Each leg of a small folding tripod hinges on a 5 mm rivet in the fork of a collar that slides on the post. Taking that rivet as datum, a brace is riveted beside the leg at 70 mm, also with a 5 mm rivet, and a rubber ball foot has its centre at 198 mm. The brace is 4 mm thick. Its centre lies 1 mm to one side of the fork's centre plane, and a 1 mm nylon washer separates the two. At full spread the leg slopes 25 degrees below level, the brace, 64 mm long between its rivets, hinges 38 mm straight below the leg's rivet, and the foot may carry 200 N. Folded, it hangs down along the post. The stands are carried by hand and the legs are in full view; 60,000 legs are wanted a year.

The foot's load bends the leg in the vertical plane, so a flat bar on edge uses its steel well. I take structural steel, 14 x 4 mm. In that plane the worst section is at the brace's rivet hole: 200 N x 116 mm over 124 mm³ is 187 MPa, about half the yield.

The bar starts in the middle of the fork and then steps 4 mm sideways, between 19 and 31 mm from the rivet. That puts its near face 1 mm from the brace, just the washer's thickness, and both bars can use forks in the same radial planes.

The step also bends the leg sideways. At full spread the brace pulls with 200 N x 179 mm over a lever of 37.7 mm, or 950 N, and the leg between its two rivets takes some 890 N of thrust, 4 mm beside the line of its own rivet. Over 37.3 mm³ that is 95 MPa. Just inside the brace's rivet, 165 MPa of upright bending and 16 MPa of plain thrust come on top: 276 MPa in all, nearly four fifths of the yield of 355 MPa. The leg holds, but with no steel to spare for a thinner bar.

At 60,000 a year a progressive die pierces the two 5.1 mm holes, trims the round ends and makes the step. The inside bend radius is 6 mm, one and a half thicknesses. The bar runs on past the centre of the foot, so the rubber has a long grip. It is tumbled and chrome-plated.

CAD program (CadQuery, mm):

```python
"""Leg."""

import math

import cadquery as cq

RIVET_HOLE = 5.1
BEND = 1.5  # inside radius of the stepped bars, in thicknesses
LEG_W = 14
LEG_T = 4
LEG_L = 198
LEG_KNEE = 70
LEG_SIDE = -4
LEG_PATH = [(0, 0), (19, 0), (31, LEG_SIDE), (LEG_L + 4, LEG_SIDE)]
path = LEG_PATH
width = LEG_W
thick = LEG_T
holes = (0, LEG_KNEE)

(start, _), (x1, y1), (x2, y2), (end, side) = path
half = thick / 2
miter = half * math.tan(math.atan2(y1 - y2, x2 - x1) / 2)

# corners of the bar's two faces at each bend
top1, top2 = (x1 + miter, y1 + half), (x2 + miter, y2 + half)
low1, low2 = (x1 - miter, y1 - half), (x2 - miter, y2 - half)


def corners(a, b):
    """Selects the bend edges through two points of the profile."""
    return cq.selectors.NearestToPointSelector((*a, 0)) + cq.selectors.NearestToPointSelector((*b, 0))


bar = (
    cq.Workplane("XY")
    .polyline([
        (start - width, half), top1, top2, (end + width, side + half),
        (end + width, side - half), low2, low1, (start - width, -half),
    ])
    .close()
    .extrude(width / 2, both=True)
    .edges("|Z").edges(corners(top1, low2)).fillet((BEND + 1) * thick)
    .edges("|Z").edges(corners(low1, top2)).fillet(BEND * thick)
)

outline = (
    cq.Workplane("XZ")
    .center((start + end) / 2, 0)
    .slot2D(end - start + width, width)
    .extrude(width, both=True)
)
rivets = (
    cq.Workplane("XZ")
    .pushPoints([(x, 0) for x in holes])
    .circle(RIVET_HOLE / 2)
    .extrude(width, both=True)
)

result = bar.intersect(outline).cut(rivets)
```
